Inside a motor's connector box, slack power leads could rest on the encoder's ribbon cable and disturb its signals. An earthed barrier must keep them apart. Positions are in mm from the centre of the connector plate; depth runs down from its underside.

- Two M4 studs at (-11.5, ±33) stand down from the plate, with nuts.
- D-sub flange: x from -25.8 to -13.3, y to ±26.5. The ribbon leaves below it.
- Power connector flange begins at x = -0.5.
- Loops of the power leads reach back to x = -10.
- Box opening: y to ±38, 43 deep.
- The barrier is earthed through the plate.
- Leads are pushed about by hand in service, so there must be no sharp corners near them.
- 1,500 a year.

The studs already hold the plate's guide pins, so the screen shares their nuts and is earthed by the same contact. Galvanised sheet, 0.8 mm thick, conducts and needs no further finish. One laser blank with one bend makes the whole part.

The foot lies flat between the connectors and ends at x = -2, 1.5 mm short of the power connector's flange. It is 74 mm long, with a 4.5 mm eye for each stud.

The wall drops at x = -13, between the D-sub's flange and the lead loops, and leaves the loops 2.2 mm. It is 53 mm wide and 38 mm deep, which fits the 43 mm box and covers the ribbon's whole width.

The eyes lie close to the bend line. A relief 1.5 mm wide at each end of the bend lets the wall fold without pulling the ears down. The wall's lower corners are rounded by 4 mm to spare the leads.

The part in CadQuery (millimetres):

```python
"""Lead screen. An earthed wall in the box, which keeps the slack of the power leads off the encoder's ribbon."""

import cadquery as cq

CLEAR = {3: 3.4, 4: 4.5, 5: 5.5, 8: 9}
POST_X = -11.5
POST_PITCH = 66
SCREEN_T, SCREEN_X, SCREEN_W, SCREEN_H, SCREEN_RELIEF = 0.8, -13, 53, 38, 1.5
SCREEN_FOOT, SCREEN_SPAN, SCREEN_NOTCH, SCREEN_CORNER = (-16.5, -2), 74, -9.5, 4

POST_HOLES = [(POST_X, side * POST_PITCH / 2) for side in (1, -1)]


def screen_foot():
    """The part of the screen that lies on the plate, with an eye for each guide post and a relief at each end of the bend."""
    (rear, front), root = SCREEN_FOOT, SCREEN_X + 2 * SCREEN_T
    half = [(root, SCREEN_W / 2), (SCREEN_NOTCH, SCREEN_W / 2), (SCREEN_NOTCH, SCREEN_W / 2 + SCREEN_RELIEF), (rear, SCREEN_W / 2 + SCREEN_RELIEF),
            (rear, SCREEN_SPAN / 2), (front, SCREEN_SPAN / 2)]
    return (
        cq.Workplane("XY")
        .polyline([*[(x, -y) for x, y in half], *half[::-1]])
        .close()
        .extrude(-SCREEN_T)
        .edges("|Z").edges(">>X[-2]").fillet(0.5)
        .edges("|Z").edges("<X or >X").fillet(2)
        .pushPoints(POST_HOLES)
        .hole(CLEAR[4])
    )


root, inside = SCREEN_X + 2 * SCREEN_T, SCREEN_X + SCREEN_T
wall = (
    cq.Workplane("XZ")
    .moveTo(root + 1, 0)
    .lineTo(root, 0)
    .tangentArcPoint((SCREEN_X, -2 * SCREEN_T), relative=False)
    .lineTo(SCREEN_X, -SCREEN_H)
    .lineTo(inside, -SCREEN_H)
    .lineTo(inside, -2 * SCREEN_T)
    .tangentArcPoint((root, -SCREEN_T), relative=False)
    .lineTo(root + 1, -SCREEN_T)
    .close()
    .extrude(SCREEN_W / 2, both=True)
    .edges("|X").edges("<Z").fillet(SCREEN_CORNER)
)

result = screen_foot().union(wall)
```
